In a small servo gearbox, this pinion turns at 4,000 rpm in grease on a fixed 1.99 mm pin and passes 0.055 N m at stall from the wheel fixed to it to the next wheel. Heights are from its own wheel's underside: that wheel is soft stainless sheet, 1.2 thick with a 3.7 mm bore; the driven wheel has 50 teeth of module 0.3, shift -0.1, tip 15.5 mm, stands 9.25 mm away between heights 1.7 and 3.0, and must turn 4.55 times slower. A fixed bush ends at -0.25 and another gear starts at 3.35, and 200,000 pinions are needed a year.

The ratio gives 50 / 4.55 = 11 teeth. So few would be undercut by the hob, so the profile is shifted by 0.45, which also brings the pair to its 9.25 mm distance. The tip is 4.1 mm, and 0.4 mm of metal is left between tooth root and bore.

It is turned from 420 stainless, reamed to 2.03 mm for a running fit on the pin, hobbed and hardened. The hob runs from end to end, which needs no run-out groove.

At one end the teeth are topped to 3.78 mm. Pressed into the 3.7 mm bore, these hard stubs bite into the soft wheel like a straight knurl, at any angle, with no key. The full teeth above form the shoulder that sets the wheel's height. The pinion stands 0.15 mm proud of the wheel, so this small face, not the wheel, rubs on the bush. Its 3.45 mm length leaves 0.15 mm of end float.

CAD program (CadQuery, mm):

```python
"""First pinion, drawn upside down: z = 0 is its toothed end, which stands 3.3 above its wheel's underside, and Z runs down towards the bush."""

import math
import cadquery as cq

MODULE = 0.3
TEETH = 11
SHIFT = 0.45
TIP = 4.1
BACKLASH = 0.03
ANGLE = 20
TOOTH_CHAMFER = 0.15
BORE_CHAMFER = 0.1
WHEEL_1_BORE = 3.7
STUB_1_D = WHEEL_1_BORE + 0.08
PINION_1_BORE = 2.03
WHEEL_1_T = 1.2
PINION_1_H = 3.45
THRUST_COLLAR = 0.15  # a pinion stands so far proud of its wheel


def polar(radius, angle):
    return radius * math.cos(angle), radius * math.sin(angle)


def turned(*points):
    """Round piece from the (diameter, z) corners of its half section."""
    half = cq.Workplane("XZ").polyline([(d / 2, z) for d, z in points]).close()
    return half.revolve(360, (0, 0), (0, 1))


def half_tooth(radius):
    """Half the angle that a tooth takes at this radius."""
    pressure, pitch_r = math.radians(ANGLE), MODULE * TEETH / 2
    here = math.acos(min(1, pitch_r * math.cos(pressure) / radius))
    at_pitch = (math.pi / 2 + 2 * SHIFT * math.tan(pressure)) / TEETH - BACKLASH / (2 * pitch_r)
    return at_pitch + (math.tan(pressure) - pressure) - (math.tan(here) - here)


def tooth_gaps(height):
    """The gaps between the pinion's teeth; a tooth stands on +X."""
    root_d = MODULE * (TEETH - 2.5 + 2 * SHIFT)
    root, tip = root_d / 2, TIP / 2 + 0.02
    foot = root + MODULE / 4
    start = MODULE * TEETH / 2 * math.cos(math.radians(ANGLE))
    step = 2 * math.pi / TEETH
    right, left = [
        [polar(r, step / 2 + side * (step / 2 - half_tooth(r))) for r in (foot, start, 0.6 * start + 0.4 * tip, tip)]
        for side in (-1, 1)
    ]
    gap = (
        cq.Workplane("XY")
        .moveTo(*right[0])
        .lineTo(*right[1])
        .threePointArc(right[2], right[3])
        .lineTo(*polar(tip + MODULE, step / 2))
        .lineTo(*left[3])
        .threePointArc(left[2], left[1])
        .lineTo(*left[0])
        .threePointArc(polar(root, step / 2), right[0])
        .close()
        .extrude(height)
        .val()
    )
    return cq.Workplane("XY").polarArray(0, 0, 360, TEETH).eachpoint(lambda loc: gap.moved(loc))


def bore_corners(d, height):
    """A through bore with chamfered mouths, from the top down."""
    return [(d + 2 * BORE_CHAMFER, height), (d, height - BORE_CHAMFER), (d, BORE_CHAMFER), (d + 2 * BORE_CHAMFER, 0)]


def pinion_outline(height, stub_d, stub_h):
    """A pinion's blank, with its stub at the top."""
    step = height - stub_h - THRUST_COLLAR
    return [(TIP - 2 * TOOTH_CHAMFER, 0), (TIP, TOOTH_CHAMFER), (TIP, step), (stub_d, step), (stub_d, height - TOOTH_CHAMFER), (stub_d - 2 * TOOTH_CHAMFER, height)]


height = PINION_1_H
stub_d = STUB_1_D
stub_h = WHEEL_1_T
bore = PINION_1_BORE

pinion = turned(*pinion_outline(height, stub_d, stub_h), *bore_corners(bore, height))
pinion = pinion.cut(tooth_gaps(height))

result = pinion
```
